Each of a servo motor's twelve stator teeth needs a piece on its rear end that keeps the coil off the steel and anchors its ends. Heights are from the stack's end face, radii from the motor's axis, sides as seen from behind, axis below. The tooth is 2.6 mm wide between radii 11.25 and 15.6, and the steel behind it has a 1.2 x 0.8 mm oblong hole at 16.55. Film 0.13 mm thick lines both flanks and stands 1.5 mm out.

The coil is 0.3 mm wire; its first turn lies 1.6 mm right of the centreline against the outer end. Two 0.5 mm pins, at radius 16.15 on the centreline and 1.9 mm left of it, start at height 2.5. A circuit board rests at 5.6. It must stay inside its 30° sector and outside radius 10.6. It is soldered near, potted, and runs above 100 °C; 1.2 million a year.

The piece needs fine detail, insulation and heat resistance, so it is injection moulded in flame-retardant PBT-GF30 with 0.7° of draft.

The wire turns over a round saddle of 1.43 mm radius, the half width of tooth plus film, so it meets no sharp edge. Below 1.8 mm the foot has the tooth's own 2.6 mm width. The film therefore runs on over it and covers the seam at the steel's edge.

Two cheeks hold the turns: the inner 4 mm high, the outer 4.5 mm. A 1 mm slot in the outer cheek brings the coil's start in to the first turn, beneath the later layers. The pins press into 0.44 mm holes and sit 2 mm deep. Beside the slot a post rises to 5.6 mm as the board's rest.

An oblong peg, 1 mm long and 0.04 mm oversize, holds the piece on. A round peg would let it turn.

CAD program (OpenSCAD, mm):

```openscad
// Rear insulator.

$fn = 96;

TOOTH_W = 2.6;
SHOE_Y = 11.25;
YOKE_Y = 15.6;
PEG = [1.2, 0.8, 0.2];
PEG_Y = 16.55;
PEG_L = 1;
PEG_FIT = 0.04;
PEG_CHAMFER = 0.15;
LINER_T = 0.13;
FOOT_H = 1.8;
SADDLE_H = 1.1;
INNER_CHEEK = [5, 0.75, 4];  // wide, thick, high
OUTER_CHEEK = [7.2, 1, 4.5];
BACK_W = 4;
BACK_Y = 16.9;
WIRE_SLOT_W = 1;
BOARD_REST_H = 5.6;
TERMINALS = [[0, 16.15], [-1.9, 16.15]];
TERMINAL_D = 0.5;
TERMINAL_FOOT = 2.5;
WIRE_PITCH = 0.34;
COIL_X0 = TOOTH_W / 2 + LINER_T;
COIL_Y0 = SHOE_Y + LINER_T;
COIL_Y1 = YOKE_Y - LINER_T;
MOULD_DRAFT = 0.7;
WIRE_X = COIL_X0 + WIRE_PITCH / 2;  // the middle of the first layer's wire beside the tooth
eps = 0.01;

module oblong(length, width, radius) {
    offset(r = radius)
        square([length - 2 * radius, width - 2 * radius], center = true);
}

// A block that narrows upward by the mould's draft; x is its middle, y its low side.
module drafted(x, y, size) {
    inset = 2 * size[2] * tan(MOULD_DRAFT);
    translate([x, y + size[1] / 2, 0])
        linear_extrude(height = size[2], scale = [1 - inset / size[0], 1 - inset / size[1]])
            square([size[0], size[1]], center = true);
}

// The section of the saddle; it is extruded toward the bore.
module arch(half_width) {
    intersection() {
        hull()
            for (side = [1, -1])
                translate([0, side * SADDLE_H])
                    circle(half_width);
        translate([-half_width - 1, 0])
            square([2 * half_width + 2, SADDLE_H + half_width + 1]);
    }
}

// A saddle between two cheeks; the outer cheek is thickened over the peg.
module bobbin_end() {
    translate([0, COIL_Y1 + 0.2, 0])
        rotate([90, 0, 0])
            linear_extrude(height = COIL_Y1 - COIL_Y0 + 0.4)
                arch(COIL_X0);
    drafted(0, COIL_Y0 - INNER_CHEEK[1], INNER_CHEEK);
    drafted(0, COIL_Y1, OUTER_CHEEK);
    drafted(0, YOKE_Y, [BACK_W, BACK_Y - YOKE_Y, OUTER_CHEEK[2]]);
}

module peg() {
    length = PEG[0] + PEG_FIT;
    width = PEG[1] + PEG_FIT;
    radius = PEG[2] + PEG_FIT / 2;
    translate([0, PEG_Y, -PEG_L])
        hull() {
            translate([0, 0, PEG_CHAMFER])
                linear_extrude(height = PEG_L - PEG_CHAMFER)
                    oblong(length, width, radius);
            linear_extrude(height = PEG_L)
                oblong(length - 2 * PEG_CHAMFER, width - 2 * PEG_CHAMFER, radius - PEG_CHAMFER);
        }
}

module front_insulator() {
    difference() {
        bobbin_end();
        // its foot has the tooth's own section, so that both liners run on over it and close the seam at the stack's edge
        for (side = [1, -1])
            translate([side * (TOOTH_W + OUTER_CHEEK[0]) / 2 - OUTER_CHEEK[0] / 2, SHOE_Y, -eps])
                cube([OUTER_CHEEK[0], YOKE_Y - SHOE_Y, FOOT_H + eps]);
    }
    // an oblong peg, tight in the stack, keeps it on and straight
    peg();
}

// What the rear insulator has more: a boss for the finish's pin, and a rest for the connection board beside the wire slot.
module terminal_block() {
    rest = WIRE_X + WIRE_SLOT_W / 2;
    radius = BACK_Y - TERMINALS[1][1];
    drafted(TERMINALS[1][0], YOKE_Y, [2 * radius, BACK_Y - YOKE_Y, OUTER_CHEEK[2]]);
    drafted((rest + OUTER_CHEEK[0] / 2) / 2, YOKE_Y,
            [OUTER_CHEEK[0] / 2 - rest, COIL_Y1 + OUTER_CHEEK[1] - YOKE_Y, BOARD_REST_H]);
}

difference() {
    union() {
        front_insulator();
        terminal_block();
    }
    // the coil's start comes in through a slot, under the later layers
    translate([WIRE_X - WIRE_SLOT_W / 2, COIL_Y1, FOOT_H])
        cube([WIRE_SLOT_W, 2, BOARD_REST_H]);
    for (place = TERMINALS)
        translate([place[0], place[1], TERMINAL_FOOT])
            cylinder(d = TERMINAL_D - 0.06, h = BOARD_REST_H);
}
```
